The last gear of a robot arm's joint, which turns the arm and clamps its bearing.

- Datum: joint axis, z = 0 on the upper face of the bearing's inner ring (bore 80, race from 98).
- Below: a hollow shaft, bore 56, top at z = −0.3, with six M5 threads on a 68 circle.
- Pinion: 20 teeth, module 1, 20° pressure angle, 70 mm from the axis, z 8.5 to 21.5.
- Housing floor beneath the teeth at z = 8; a belt pulley above them at z = 23.
- Encoder ring, 30 × 39 × 3, sits at z 22 to 25; its read head begins at 25.5.
- A slip ring 22 across hangs in the middle down to z = 6. A rubber disc for a 25 bore turns it from z = 0 to 3.
- Torque 20 N m, 30 at peak, both ways. Greased for life.
- 80 a year.

A centre distance of 70 with a 20-tooth pinion fixes 120 teeth. At 30 N m the tooth force is 30 / 0.06 = 500 N. On a face 12 wide, with a form factor of 0.44, that is about 95 MPa at the root, before dynamic factors. C45 with hardened teeth carries it and resists wear. The blank is turned and drilled, then hobbed.

The teeth must lie above the housing floor while the screws sit low, so the gear is stepped. A flange 4 thick takes six M5 screws. A wall 3 thick rises from it to a 3 mm web and the rim. The pocket between saves weight.

The flange reaches 88 across and so presses on the bearing's inner ring. The shaft ends 0.3 lower, which makes sure that the screws clamp the ring. A 55.95 pilot centres the gear in the shaft. The hub keeps a 25 bore for slip ring and disc, and ends in a 29.95 seat for the encoder ring.

CAD program (build123d, mm):

```python
"""Output gear."""

import math
from functools import cache
from build123d import *

CROSS_Z = (-28, -12)
SHAFT_BORE = 56
SHAFT_PCD = 68
PASSAGE = 25
MODULE, GEAR_TEETH, GEAR_Z, BACKLASH = 1, (20, 120), (-3, 9), 0.04  # spur gears 6:1
ENCODER_Z = (10, 13)


def polar(r, *angles):
    return [(r * math.cos(math.radians(a)), r * math.sin(math.radians(a))) for a in angles]


def circle_of(pcd, count, first=0):
    return polar(pcd / 2, *(first + 360 * k / count for k in range(count)))


UPPER_HOLES = circle_of(SHAFT_PCD, 6)
CLEAR = {3: 3.4, 4: 4.5, 5: 5.5, 6: 6.6, 8: 9}
WAYS = {"+X": (1, 0, 0), "-X": (-1, 0, 0), "+Y": (0, 1, 0), "-Y": (0, -1, 0), "+Z": (0, 0, 1), "-Z": (0, 0, -1)}
CUT = Mode.SUBTRACT
CENTRE = [(0, 0)]


def point(axis, level, u, v):
    return {"X": (level, u, v), "Y": (u, level, v), "Z": (u, v, level)}[axis]


def spots(way, level, points):
    """Places on a face that looks along way."""
    return [Plane(point(way[1], level, u, v), z_dir=WAYS[way]).location for u, v in points]


def across(axis, level):
    return {"X": Plane.YZ.offset(level), "Y": Plane.XZ.offset(-level), "Z": Plane.XY.offset(level)}[axis]


def outline(*corners):
    """A face through corners (u, v) or (u, v, radius)."""
    bends = []
    for k, corner in enumerate(corners):
        here, before, after = Vector(corner[:2]), Vector(corners[k - 1][:2]), Vector(corners[(k + 1) % len(corners)][:2])
        a, b, r = (before - here).normalized(), (after - here).normalized(), corner[2] if len(corner) > 2 else 0
        half = math.radians(a.get_angle(b)) / 2
        bends.append((here + a * (r / math.tan(half)), here + (a + b).normalized() * (r / math.sin(half) - r), here + b * (r / math.tan(half))) if r else (here,))
    edges = []
    for bend, following in zip(bends, bends[1:] + bends[:1]):
        if len(bend) == 3:
            edges.append(Edge.make_three_point_arc(*bend))
        if (bend[-1] - following[0]).length > 1e-6:
            edges.append(Edge.make_line(bend[-1], following[0]))
    return Face(Wire(edges))


def prism(face, axis, start, end, mode=Mode.ADD):
    extrude(across(axis, start) * face, amount=end - start, dir=WAYS["+" + axis], mode=mode)


def rod(d, axis, start, end, points=CENTRE, mode=Mode.ADD):
    with Locations(*spots("+" + axis, (start + end) / 2, points)):
        Cylinder(d / 2, abs(end - start), mode=mode)


def turned(*profile, mode=Mode.ADD):
    """A body of revolution about Z through (diameter, z) or (diameter, z, edge radius)."""
    revolve(Plane.XZ * outline(*[(p[0] / 2, *p[1:]) for p in profile]), Axis.Z, mode=mode)


def hole(d, way, level, points, depth):
    rod(d, way[1], level, level - depth * int(way[0] + "1"), points, CUT)


def spur(teeth, first=0):
    """The section of an involute gear of 20 degrees, with a tooth at the angle first."""
    pitch = MODULE * teeth / 2
    base, root, tip = pitch * math.cos(math.radians(20)), pitch - 1.25 * MODULE, pitch + MODULE
    low = max(base, root)

    def half(r):
        roll, pressure = math.acos(min(1, base / r)), math.radians(20)
        return math.degrees((math.pi * MODULE / 2 - BACKLASH) / (2 * pitch) + math.tan(pressure) - pressure - math.tan(roll) + roll)

    edges = []
    for k in range(teeth):
        middle, gap = first + 360 * k / teeth, 180 / teeth
        for side in (-1, 1):
            edges.append(Edge.make_three_point_arc(*[polar(r, middle + side * half(r))[0] for r in (low, pitch, tip)]))
            edges += [Edge.make_line(*[polar(r, middle + side * half(r))[0] for r in (root, low)])] if root < low else []
        edges.append(Edge.make_three_point_arc(*polar(tip, middle - half(tip), middle, middle + half(tip))))
        edges.append(Edge.make_three_point_arc(*polar(root, middle + half(root), middle + gap, middle + 2 * gap - half(root))))
    return Face(Wire(edges))


GEAR_FLANGE, GEAR_WEB, GEAR_WALL, GEAR_RIM, GEAR_HUB = CROSS_Z[1] + 4, GEAR_Z[0] + 3, (82, 88), 111, 32
GEAR_TIP = MODULE * (GEAR_TEETH[1] + 2)


def output_gear_profile():
    pilot, low = SHAFT_BORE - 0.05, CROSS_Z[1]
    return [(PASSAGE + 2, low - 2), (pilot - 1, low - 2), (pilot, low - 1.5), (pilot, low), (GEAR_WALL[1], low), (GEAR_WALL[1], GEAR_Z[0]), (GEAR_TIP, GEAR_Z[0]), (GEAR_TIP, GEAR_Z[1]),
            (GEAR_HUB, GEAR_Z[1]), (GEAR_HUB, ENCODER_Z[0]), (29.95, ENCODER_Z[0]), (29.95, ENCODER_Z[1]), (PASSAGE + 1, ENCODER_Z[1]), (PASSAGE, ENCODER_Z[1] - 0.5), (PASSAGE, low - 1)]


def cut_teeth(teeth, span, first=0):
    with BuildSketch(mode=Mode.PRIVATE) as gaps:
        Circle(MODULE * (teeth / 2 + 2))
        add(spur(teeth, first), mode=CUT)
    prism(gaps.sketch, "Z", *span, CUT)


@cache
def make_output_gear():
    """It clamps the bearing's inner ring, whose upper face, the brief's z = 0, lies at z = -12 here.
    The teeth are hardened and greased for life: 95 MPa at the root (130 at the pinion's) and 650 on the flank at 30 N m."""
    with BuildPart() as gear:
        turned(*output_gear_profile())
        turned((GEAR_HUB, GEAR_FLANGE), (GEAR_WALL[0], GEAR_FLANGE), (GEAR_WALL[0], GEAR_WEB), (GEAR_RIM, GEAR_WEB), (GEAR_RIM, GEAR_Z[1]), (GEAR_HUB, GEAR_Z[1]), mode=CUT)
        hole(CLEAR[5], "+Z", GEAR_FLANGE, UPPER_HOLES, GEAR_FLANGE - CROSS_Z[1])
        cut_teeth(GEAR_TEETH[1], GEAR_Z)
    return gear.part


result = make_output_gear()
```
